A small mains transformer has a core of 100 loose steel sheets, two to a layer. This part clamps them, carries the unit on a panel and earths it.

Datum: the core's centre; x along the screw line, y away from the panel, z through the stack.

- Core: 76.2 (x) x 63.5 (y) x 26 mm (z). The sheets must not spread or hum, and their joints, which open along y, must stay shut.
- Panel: earthed, parallel to x and z, below the core. Two No. 8 screws at x = ±45.25, z = 0.
- The coil stands out of both z faces within x = ±25.4, from y = -19 to 21. Keep clear.
- Live blades lie 21.5 mm from the mid-plane on both faces, up to y = 31.4. Keep 6 mm of air.
- It goes on last, along y, over the finished core and coil.
- Load: 0.92 kg, also on a vertical panel.
- Damp air; 100,000 a year.

One piece has to clamp, carry and earth, so I stamp a U-shaped channel from 0.8 mm DC01 steel and zinc plate it against damp.

It slides over the core with 0.4 mm of play a side. Lips 7 mm deep then close by 4° onto both faces and keep the sheets from spreading. Their outer face stays 14.2 mm from the mid-plane, which leaves 7.3 mm to the live blades.

Four claws fold under the core, slightly past square, and push it against the top, so the joints stay shut. Their 45° points bite the sheets' edges for earthing. Facing claws are cut the opposite way, so they pass without meeting.

The feet are 22.5 mm wide at the root with 4.8 mm holes on 90.5 mm centres. On a vertical panel each is twisted by about 150 N·mm. The 14.2 mm of steel left across the hole sees 3 x 150 / (14.2 x 0.8²) = 50 MPa of shear.

The part in FreeCAD (millimetres):

```python
"""Frame. The origin is the middle of its height, 0.2 mm nearer the panel than the core's centre."""

from math import atan, degrees, radians, tan
import FreeCAD as App
import Part
from FreeCAD import Vector

TONGUE = 25.4
LAYERS = 50
SHEET_PITCH = 0.52  # with coat and burr: a stacking factor of 0.96
CORE_W = 3 * TONGUE
CORE_H = 2.5 * TONGUE
STACK = LAYERS * SHEET_PITCH
FRAME_T, BEND_R = 0.8, 0.4
LIP, MITRE_BACK, RELIEF = 7, 2.2, 2.5
FOOT_SPAN, FOOT_W, FOOT_PITCH, FOOT_HOLE = 101, 22.5, 90.5, 4.8
CLAW_W, CLAW_L = 4.5, 13.5  # the pointed tabs under the core, cut at 45 degrees
CLAW_EDGES = {1: (CLAW_L, CLAW_L - CLAW_W), -1: (CLAW_L - CLAW_W, CLAW_L)}  # inner and outer, of the upper and the lower claw
BEND = BEND_R + FRAME_T
LIP_FLAT = LIP - BEND
LIP_LEAN, CLAW_LEAN = (degrees(atan(BEND_R / length)) for length in (LIP_FLAT, CLAW_L))
FRAME_X, FRAME_Y = CORE_W / 2 + BEND, (CORE_H + BEND_R) / 2 + FRAME_T


def upright_sheet(x, y, length_x, length_y, width):
    """A flat piece of the web from its low corner, half its width to each side of the XY plane."""
    return Part.makeBox(length_x, length_y, width, Vector(x, y, -width / 2))


def upright_bend(x, y, start_angle, width):
    """A quarter bend of the web about x, y, half its width to each side of the XY plane."""
    base, axis = Vector(x, y, -width / 2), Vector(0, 0, 1)
    bend = Part.makeCylinder(BEND, width, base, axis, 90).cut(Part.makeCylinder(BEND_R, width, base, axis))
    return bend.rotated(base, axis, start_angle)


def flat_sheet(*corners):
    """A flat piece of the frame's sheet, its lower face at the height of the inside radius."""
    points = [Vector(x, y, BEND_R) for x, y in corners]
    return Part.Face(Part.makePolygon(points + points[:1])).extrude(Vector(0, 0, FRAME_T))


def bent_flap(start, end, angle, *corners):
    """The frame's sheet, arriving along +z, bent about the y axis toward -x; the corners close its flat part."""
    section = Part.makePlane(FRAME_T, end - start, Vector(BEND_R, start, 0))
    bend = section.revolve(Vector(0, 0, 0), Vector(0, -1, 0), 90 + angle)
    flat = flat_sheet((0, start), (0, end), *corners)
    return bend.fuse(flat.rotated(Vector(0, 0, 0), Vector(0, 1, 0), -angle)).removeSplitter()


def side_lip(way, closed):
    """A leg's lip with its claw, about the axis of the lip's bend."""
    lean = LIP_LEAN if closed else 0
    start, end, fold = RELIEF - FRAME_Y, FRAME_Y - MITRE_BACK, BEND - FRAME_Y
    inner, outer = (fold, fold) if closed else open_claw_ends(way)
    lip = bent_flap(start, end, lean, (-LIP_FLAT, end - LIP_FLAT), (-LIP_FLAT, start))
    claw = flat_sheet(
        (-LIP_FLAT, start), (-LIP_FLAT, inner), (CLAW_W - LIP_FLAT, outer), (CLAW_W - LIP_FLAT, start)
    )
    if closed:
        point = [(-length, length * tan(radians(lean)) - x) for x, length in zip((0, CLAW_W), CLAW_EDGES[way])]
        knee = App.Placement(
            Vector(-LIP_FLAT, fold, 0),
            App.Rotation(Vector(0, 0, 1), Vector(-1, 0, 0), Vector(0, -1, 0), "ZXY"),
        )
        claw = claw.fuse(bent_flap(-CLAW_W, 0, CLAW_LEAN, *point).transformed(knee.toMatrix()))
    return lip.fuse(claw.rotated(Vector(0, 0, 0), Vector(0, 1, 0), -lean)).removeSplitter()


def open_claw_ends(way):
    """The y at which a claw's inner and outer edge end before it is folded."""
    past_bend = BEND - FRAME_Y - radians(90) * (BEND_R + FRAME_T / 2)
    return [past_bend - length for length in CLAW_EDGES[way]]


closed = True

top_end, foot_root = FRAME_X - MITRE_BACK, FRAME_X + BEND_R
top_lip = bent_flap(-top_end, 0, LIP_LEAN if closed else 0, (-LIP_FLAT, 0), (-LIP_FLAT, LIP_FLAT - top_end))
parts = []

# Lips and claws, the lower ones first
for way in (-1, 1):
    side, top = side_lip(way, closed), top_lip
    if way < 0:
        side, top = (lip.mirror(Vector(0, 0, 0), Vector(0, 0, 1)) for lip in (side, top))
    top = top.rotated(Vector(0, 0, 0), Vector(0, 0, 1), 90)
    parts += [
        side.translated(Vector(CORE_W / 2, 0, way * STACK / 2)),
        top.translated(Vector(0, FRAME_Y - BEND, way * STACK / 2)),
    ]

# Web, with the root of the foot
leg_x, leg_end, bend_y = FRAME_X - FRAME_T, RELIEF - FRAME_Y, FRAME_Y - BEND
parts += [
    upright_sheet(0, FRAME_Y - FRAME_T, CORE_W / 2, FRAME_T, STACK),
    upright_bend(CORE_W / 2, bend_y, 0, STACK),
    upright_sheet(leg_x, leg_end, FRAME_T, bend_y - leg_end, STACK),
    upright_sheet(leg_x, -bend_y, FRAME_T, leg_end + bend_y, FOOT_W),
    upright_bend(foot_root, -bend_y, 180, FOOT_W),
]

# Foot
low, high = Vector(foot_root, -FRAME_Y, -FOOT_W / 2), Vector(foot_root, -FRAME_Y, FOOT_W / 2)
rim = Part.Arc(low, Vector(FOOT_SPAN / 2, -FRAME_Y, 0), high).toShape()
foot = Part.Face(Part.Wire([rim, Part.makeLine(high, low)])).extrude(Vector(0, FRAME_T, 0))
hole = Part.makeCylinder(FOOT_HOLE / 2, FRAME_T, Vector(FOOT_PITCH / 2, -FRAME_Y, 0), Vector(0, 1, 0))
parts.append(foot.cut(hole))

half = parts[0].multiFuse(parts[1:]).removeSplitter()
result = half.fuse(half.mirror(Vector(0, 0, 0), Vector(1, 0, 0))).removeSplitter()
Part.show(result)
```
